Behind the face of a mains meter, one clear piece is to cover the display and the pulse lamp and hold the reset key in place. Everything behind it is live.

Datum: x and y from the face's centre, z = 0 at the back of the face wall, positive to the front, in mm.

- Face wall 1.8 thick, with openings of 25.6 x 16.2 (corners 1.2) at (-0.7, 4.4) and 4.4 across at (9.8, -10.8). A label covers the front and the openings' edges.
- Key at (0, -10.8): its rubber bead, 11.4 across, must be pressed flat at z 0. Inside 9.4 across the key moves backward.
- Display glass at z -2.1.
- Screw bosses, 5 across, at (±11.5, -17).
- Case walls, with the fillets at their roots, begin at x ±15.3, y ±20.3.
- It can't be pushed in or pulled out from the front.
- Flame retardant; 200,000 a year.

Clear, tough and flame retardant means polycarbonate, injection moulded as one piece, so that a single gluing closes the face.

A pane of 25.4 x 16 mm and a lamp lens 4 mm across rise 1.8 mm through their openings. They end flush with the wall, and the label lies flat over the joints.

Behind the wall they share a brim 1.2 mm thick, which reaches 1.4 mm past the pane on every side. It gives the glue a continuous face and is too large to be pulled out through the front. It leaves 0.9 mm to the display glass.

The brim widens to a pad 15.6 mm square round the key, with a 9.4 mm hole. Its edge presses the bead while the membrane inside moves freely. The lobe at the lamp stops short of the screw boss below it.

The mould parts at the front of the brim, which hides the gate.

The part in FreeCAD (millimetres):

```python
"""Window. Pane, lamp lens and the key's clamping ring on one brim, which lies behind the face and can't pass it."""

import math

import FreeCAD as App
import Part
from FreeCAD import Vector

RIB = 1.2
CORNER = 1.2
DRAFT = 0.5
FACE_T = 1.8
VIEW_AT = (-0.7, 4.4)
KEY_AT = (0, -10.8)
LED_AT = (9.8, KEY_AT[1])
PANE_W, PANE_H, LENS_D, BRIM, BRIM_T = 25.4, 16, 4, 1.4, 1.2
MEMBRANE_D = 9.4
BEAD_D = 11.4


def outline(w, l, r, place, z):
    """Rectangle with rounded corners, centred on the place at height z."""
    x, y = w / 2 - r, l / 2 - r
    arcs = []
    for i, (dx, dy) in enumerate([(x, y), (-x, y), (-x, -y), (x, -y)]):
        centre = Vector(place[0] + dx, place[1] + dy, z)
        arcs.append(Part.makeCircle(r, centre, Vector(0, 0, 1), 90 * i, 90 * (i + 1)))
    edges = []
    for arc, following in zip(arcs, arcs[1:] + arcs[:1]):
        start = arc.valueAt(arc.LastParameter)
        end = following.valueAt(following.FirstParameter)
        edges += [arc, Part.makeLine(start, end)]
    return Part.Wire(edges)


def block(w, l, z0, z1, place, r):
    """Rounded block at the place, from z0 to z1, narrowing toward z1."""
    inset = abs(z1 - z0) * math.tan(math.radians(DRAFT))
    wide = outline(w, l, r, place, z0)
    narrow = outline(w - 2 * inset, l - 2 * inset, r - inset, place, z1)
    return Part.makeLoft([wide, narrow], True, True)


def post(d, z0, z1, place):
    """Round post at the place, from z0 up to z1, narrowing toward z1."""
    h = z1 - z0
    inset = h * math.tan(math.radians(DRAFT))
    return Part.makeCone(d / 2, d / 2 - inset, h, Vector(place[0], place[1], z0))


ear, ring = LENS_D + 2 * RIB, BEAD_D + 3 * BRIM
window = block(PANE_W + 2 * BRIM, PANE_H + 2 * BRIM, 0, -BRIM_T, VIEW_AT, r=CORNER)
window = window.fuse(block(ear, 2 * ear, 0, -BRIM_T, (LED_AT[0], LED_AT[1] + ear / 2), r=LENS_D / 2))
window = window.fuse(block(ring, ring, 0, -BRIM_T, KEY_AT, r=LENS_D))
window = window.removeSplitter()
window = window.cut(post(MEMBRANE_D, -BRIM_T, 0, KEY_AT))
window = window.fuse(block(PANE_W, PANE_H, 0, FACE_T, VIEW_AT, r=CORNER))
window = window.fuse(post(LENS_D, 0, FACE_T, LED_AT))

result = window.removeSplitter()
Part.show(result)
```
